A drone holds its height by a pressure sensor, 2 x 2.5 mm and 1 mm high, soldered to a flat circuit board inside the body. Gusts from the rotors that leak into the body upset its reading, so it needs a cover that stills moving air yet lets the slow change of pressure through at once. The board's edge lies 6 mm from the sensor's centre on one side and a switch 6.7 mm away on another; there is no load beyond vibration, and 200,000 are needed a year.

Open-cell foam does what is asked: air seeps through it, but a gust is slowed in its pores. A moulded cap would need a vent, and the vent would let the gusts in again.

The pad is a plain block of 8 x 6 x 3 mm with 0.5 mm corners, cut from strip on a steel-rule die. It reaches 4 mm and 3 mm from the sensor's centre, clear of the board's edge and the switch. Pressed over the 1 mm sensor, it keeps 2 mm of foam above it.

Glue across the sensor would seal it. The strip therefore carries adhesive only along two edges, with a bare lane of 4.4 mm between them. The 2 mm wide sensor sits in that lane and breathes through it.

The part in FreeCAD (millimetres):

```python
"""Barometer foam. An open-cell pad with adhesive only along its two ends: the lane between them is bare, and the sensor breathes through it."""

import FreeCAD as App
import Part
from FreeCAD import Vector

BARO_FOAM = (8, 6, 3)
size = BARO_FOAM
r = 0.5

pad = Part.makeBox(*size, Vector(-size[0] / 2, -size[1] / 2, 0))
upright = [e for e in pad.Edges if abs(e.BoundBox.ZLength - size[2]) < 0.01]

result = pad.makeFillet(r, upright)
Part.show(result)
```
